Two of these small gears mesh with the steering gear of a forklift: one drives it, the other turns an angle encoder. The steering gear is a spur gear with 72 teeth of module 4 and 20 degrees, 35 mm wide, and its axis is 180 mm away. Each shaft is 25 mm in diameter with an 8 mm key, and its seat runs 39.5 mm down from a 32 mm shoulder to the shaft's end, where a 42 mm washer is bolted on. The steering gear's teeth begin 2 mm below that shoulder. The driving one passes on 175 N m, with peaks of 350, at up to 30 rpm, in both directions and with grease. 200 are needed a year.

The centre distance leaves 18 teeth, just enough to avoid undercut at 20 degrees. A peak of 350 N m puts 9.7 kN on the pitch radius of 36 mm; over 35 mm of face that bends a tooth with about 225 MPa. Quenched and tempered C45 bears that bending without case hardening; wear of the flanks is to be tested.

I turn the blank, broach the keyway, hob the teeth and grind the bore after heat treatment. The width is 40 mm. That covers the mating teeth with 2 and 3 mm to spare, and stands 0.5 mm past the shaft's end, so the washer clamps the gear and not the shaft. Each tooth is 0.2 mm thinner than nominal for backlash. Both places take the same part, though the encoder's has almost no load.

The part in CadQuery (millimetres):

```python
"""Steering pinion."""

import math
import cadquery as cq

MODULE = 4
PINION_TEETH = 18
PINION_W = 40
BACKLASH = 0.2
PINION_BORE = 25
KEY_W = 8
KEY_TO = 15.8


def spur(teeth):
    """Involute teeth of 20 degrees, the first one on x."""
    pitch, pressure = MODULE * teeth / 2, math.radians(20)
    base, tip, root = pitch * math.cos(pressure), pitch + MODULE, pitch - 1.25 * MODULE

    def involute(r):
        a = math.acos(min(base / r, 1))
        return math.tan(a) - a

    def half(r):
        return (math.pi * MODULE / 2 - BACKLASH) / (2 * pitch) + involute(pitch) - involute(r)

    def point(r, s, n):
        a = 2 * math.pi * n / teeth + s * half(r)
        return (r * math.cos(a), r * math.sin(a))

    radii = [max(base, root) + (tip - max(base, root)) * (k / 4) ** 1.5 for k in range(5)]
    profile = cq.Workplane("XY").moveTo(*point(root, -1, 0))
    for k in range(teeth):
        if base > root:
            profile = profile.lineTo(*point(base, -1, k))
        profile = (
            profile.spline([point(r, -1, k) for r in radii[1:]], includeCurrent=True)
            .threePointArc(point(tip, 0, k), point(tip, 1, k))
            .spline([point(r, 1, k) for r in radii[-2::-1]], includeCurrent=True)
        )
        if base > root:
            profile = profile.lineTo(*point(root, 1, k))
        profile = profile.threePointArc(point(root, 0, k + 0.5), point(root, -1, k + 1))
    wire = profile.close().val()
    return wire.fillet2D(0.45 * MODULE, [v for v in wire.Vertices() if math.hypot(v.X, v.Y) < root + 0.01])


gear = cq.Workplane("XY").add(spur(PINION_TEETH)).toPending().extrude(PINION_W)
bore = cq.Workplane("XY").circle(PINION_BORE / 2).extrude(PINION_W)
keyway = cq.Workplane("XY").box(KEY_TO, KEY_W, PINION_W, centered=(False, True, False))

result = gear.cut(bore.union(keyway))
```
